- A child presses this to start a toy robot's light and sound.
- Datum: on the button's axis, at the inner stop face of the housing. Outward is positive.
- Housing: a 3.65 mm hole from 0 to about 2.3 mm. Behind the stop face is a guide 5.65 mm wide. Both are split along the axis, so the button is laid in from the side.
- Behind it a tact switch has its plunger's tip at -2.3 mm; it needs 1.6 N and 0.25 mm of travel and springs back by itself.
- The toy's arm sweeps past more than 8 mm out.
- It must not jam when pushed off centre, hold the switch down at rest, or come out at a 90 N pull.
- 100,000 a year.

The switch must be free at rest whatever the tolerances add up to. The flange is therefore 1.9 mm thick and leaves 0.4 mm of idle stroke to the plunger; the full stroke is 0.65 mm.

The pin is 3.4 mm thick and ends 6.4 mm from the stop face, about 4 mm outside the housing. A finger finds it and the arm clears it. Pin and flange both run in guides with 0.25 mm of play, about 4 mm in all, which limits the tilt from a push at the edge.

The flange is 5.4 mm across and cannot pass the 3.65 mm hole. At 90 N it shears over π × 3.4 × 1.9 = 20 mm², or 4.4 MPa. Black ABS, injection moulded and parted at the flange, with the finger end rounded by 0.4 mm.

The part in CadQuery (millimetres):

```python
"""Button. z = 0 is the face of the flange that keeps it in."""

import cadquery as cq

BUTTON_D, BUTTON_OUT = 3.4, 4.5
BUTTON_STOP = 1.9
BUTTON_FLANGE_D = 5.4
BUTTON_FLANGE = 1.9

button = (
    cq.Workplane("XY")
    .circle(BUTTON_D / 2)
    .extrude(BUTTON_STOP + BUTTON_OUT, taper=0.6)
    .faces(">Z")
    .edges()
    .fillet(0.4)
)
flange = cq.Workplane("XY").circle(BUTTON_FLANGE_D / 2).extrude(-BUTTON_FLANGE)

result = button.union(flange)
```
